Fixed half of a 30 mm precision stage; thirty a year. Datum: mid travel on the mounting face, x toward the motor.

- Mounting: M4 on a 50 mm square, 3 mm dowels at y ±25.
- Two V-rails, 60 long, feet at z 14, inner sides at y ±12.5, M3 threads at y ±15, 15 apart.
- The moving table's skirt passes at z 14.5, its rails at z 14 outside y ±18.9. The four M2 screws of its -y rail, heads 3.8 mm across, are tightened from below at x ±15, y -22, two at a time, with the table 7.5 mm to either side of mid travel; two of them also go in there.
- Screw axis at z 15. A nut block, x -11 to 6, 21 wide, underside at z 5 and 12 wide there, must stop after 16.5 mm toward -x, at 150 N. Its nut flange reaches down to z 7.
- Drive housing 23.9 wide, from x 22.5, underside z 4.5, flange at x 52. M2.5 screws at x 27, y ±9.25 and at y ±15.5, z 9.
- Sensor mount on either flank: M2.5 at x ±6, z 6.5.

Straight travel depends on the two rail seats, so they are milled in one holding with their shoulders and the drive's pocket, from 6061.

The seats stand at z 14 and end at y ±18.5, and the deck beside them drops to 13.5. That leaves 0.5 mm under the moving rails and 1 mm under the skirt. Shoulders up to z 17 give each rail a face to be pushed against. They end at x 19, where the channel widens from 22 to 24 mm to locate the housing with 0.1 mm of play.

The channel floor is at z 4.5, but a sill at z 6.5 remains beyond x -27.5. The nut block meets it after 16.5 mm on about 20 mm², or 7.4 MPa at 150 N, while the nut's flange passes 0.5 mm above.

Rail screws enter from below, into the rails' own threads. Two 4.5 mm holes let a key through to the table's rail screws. Threads on both flanks suit either hand.

The model, in build123d:

```python
"""Stage body."""

from typing import NamedTuple
from build123d import *

UP = (0, 0, 1)
DOWN = (0, 0, -1)
RIGHT = (1, 0, 0)
UNDER_FACE = (Align.CENTER, Align.CENTER, Align.MAX)
STANDING = (Align.CENTER, Align.MIN)
PITCH = {1.6: 0.35, 2: 0.4, 2.5: 0.45, 3: 0.5, 4: 0.7, 5: 0.8, 6: 1, 8: 1.25}
TAP_DRILL = {2: 1.6, 2.5: 2.05, 3: 2.5, 4: 3.3, 8: 6.8}
CLEARANCE = {1.6: 1.8, 2: 2.4, 2.5: 2.9, 3: 3.4, 4: 4.5, 6: 6.6, 8: 9}
COUNTERBORE = {2.5: 5, 3: 6, 4: 8, 8: 15}
DOWEL_SLIP = 0.02
TRAVEL = 30
OVERRUN = 1.5
HARD_STOP = TRAVEL / 2 + OVERRUN
STAGE_W = 60
TABLE_L = 70
STAGE_CORNER = 1
MOUNT_PITCH = 50
MOUNT_SINK = 4.5
DOWEL_D = 3
BODY_X = (-TABLE_L / 2, 52)
DECK_H, RIDGE_H, RIDGE_END, CHANNEL_W, CHANNEL_FLOOR = 13.5, 17, 19, 22, 4.5  # shoulders and channel floor
POCKET_R = 3.2
RAIL_Z = 14
GUIDE_Y = 18.5
GUIDE_W = 12
RAIL_PITCH = 15
RAIL_HOLE_Y = 3.5
RAIL_SCREW_SINK = 3.5
RAIL_XS = [RAIL_PITCH * (k - 1.5) for k in range(4)]
GUIDE_IN = GUIDE_Y - GUIDE_W / 2
BLOCK_X = (-11, 6)
SILL_X, SILL_Z = BLOCK_X[0] - HARD_STOP, 6.5
HOUSING_W = 24
END_SCREW_Y, END_SCREW_Z, FOOT_SCREW_X, FOOT_SCREW_PITCH, BRACKET_SINK = 15.5, 9, 27, 18.5, 2.7
COVER_Z = 3
BAR_H = 7
BAR_SCREW_PITCH = 12
BAR_MID = COVER_Z + BAR_H / 2


class Holes(NamedTuple):
    """Like holes in one face: their mouths, the way that face looks, and how each is finished."""

    name: str
    mouths: list
    out: tuple
    drill: float
    depth: float
    through: bool = False
    tap: float = 0
    ream: float = 0
    length: float = 0
    bore: float = 0
    sink: float = 0

    def seats(self, lift=0):
        """Where a screw's head or a pin's end lies at each hole, lift above its mouth or counterbore."""
        return [facing(Vector(mouth) + Vector(self.out) * (lift - self.sink), self.out) for mouth in self.mouths]


def facing(at, out):
    return Location(Plane(at, z_dir=out))


def grid(dx, dy, z, centre=(0, 0)):
    """The corners of a rectangle; a side of 0 gives a pair."""
    return sorted({(centre[0] + i * dx / 2, centre[1] + j * dy / 2, z) for i in (-1, 1) for j in (-1, 1)})


def tapped(name, mouths, out, size, length, through=False):
    depth = length if through else length + 2 * PITCH[size]
    return Holes(name, mouths, out, TAP_DRILL[size], depth, through, tap=size, length=length)


def cleared(name, mouths, out, size, depth, sink=0):
    return Holes(name, mouths, out, CLEARANCE[size], depth, True, bore=COUNTERBORE[size] if sink else 0, sink=sink)


def reamed(name, mouths, out, size, fit, length, through=False):
    return Holes(name, mouths, out, size - 0.2, length if through else length + 1, through, ream=size + fit, length=length)


def dowelled(mouths, out, size, length):
    """One dowel locates the piece; the hole over the other leaves room to square it with an indicator."""
    return reamed("locating dowel", mouths[:1], out, size, DOWEL_SLIP, length), Holes("second dowel", mouths[1:], out, CLEARANCE[size], length)


BODY_MOUNTS = cleared("stage screws", grid(MOUNT_PITCH, MOUNT_PITCH, DECK_H), UP, 4, DECK_H, MOUNT_SINK)
BODY_DOWELS = dowelled(grid(0, MOUNT_PITCH, 0), DOWN, DOWEL_D, 4)
BODY_RAIL_HOLES = cleared("rail screws", [(x, s * (GUIDE_Y - RAIL_HOLE_Y), 0) for s in (-1, 1) for x in RAIL_XS], DOWN, 3, RAIL_Z, RAIL_SCREW_SINK)
BODY_KEY_HOLES = Holes("key holes", grid(2 * RAIL_PITCH, 0, 0, (0, -GUIDE_Y - RAIL_HOLE_Y)), DOWN, CLEARANCE[4], DECK_H, through=True)
BODY_FOOT_HOLES = cleared("bracket screws", grid(0, FOOT_SCREW_PITCH, 0, (FOOT_SCREW_X, 0)), DOWN, 2.5, CHANNEL_FLOOR, BRACKET_SINK)
BODY_END_THREADS = tapped("bracket screws", grid(0, 2 * END_SCREW_Y, END_SCREW_Z, (BODY_X[1], 0)), RIGHT, 2.5, 6.5)
BODY_SIDE_THREADS = [tapped("sensor mount", grid(BAR_SCREW_PITCH, 0, BAR_MID, (0, s * STAGE_W / 2)), (0, s, 0), 2.5, 6) for s in (1, -1)]


def drill(*groups):
    """Cuts these holes into the part that is being built."""
    for holes in groups:
        with Locations(*[facing(mouth, holes.out) for mouth in holes.mouths]):
            for d, depth in ((holes.drill, holes.depth), (holes.tap or holes.ream, holes.length), (holes.bore, holes.sink)):
                if d:
                    Cylinder(d / 2, depth, align=UNDER_FACE, mode=Mode.SUBTRACT)


length = BODY_X[1] - BODY_X[0]
with BuildPart() as body:
    with BuildSketch() as plan:
        with Locations((sum(BODY_X) / 2, 0)):
            Rectangle(length, STAGE_W)
        chamfer(plan.vertices(), STAGE_CORNER)
    extrude(amount=DECK_H)
    with BuildSketch(Plane.YZ.offset(BODY_X[0])):  # rail seats
        Rectangle(2 * GUIDE_Y, RAIL_Z, align=STANDING)
    extrude(amount=length)
    with BuildSketch(Plane.YZ.offset(BODY_X[0])):  # shoulders for the inner rails
        Rectangle(2 * GUIDE_IN, RIDGE_H, align=STANDING)
    extrude(amount=RIDGE_END - BODY_X[0])
    with BuildSketch(Plane.XY.offset(SILL_Z)), Locations((sum(BODY_X) / 2, 0)):  # channel for the screw
        Rectangle(length, CHANNEL_W)
    extrude(amount=RIDGE_H, mode=Mode.SUBTRACT)
    with BuildSketch(Plane.XY.offset(CHANNEL_FLOOR)):  # run of the nut block, widened to locate the motor bracket
        with Locations((SILL_X + length / 2, 0)):
            RectangleRounded(length, CHANNEL_W, POCKET_R)
        with Locations((RIDGE_END + length / 2, 0)):
            RectangleRounded(length, HOUSING_W, POCKET_R)
    extrude(amount=RIDGE_H, mode=Mode.SUBTRACT)
    drill(BODY_MOUNTS, *BODY_DOWELS, BODY_RAIL_HOLES, BODY_KEY_HOLES, BODY_FOOT_HOLES, BODY_END_THREADS, *BODY_SIDE_THREADS)

result = body.part
```
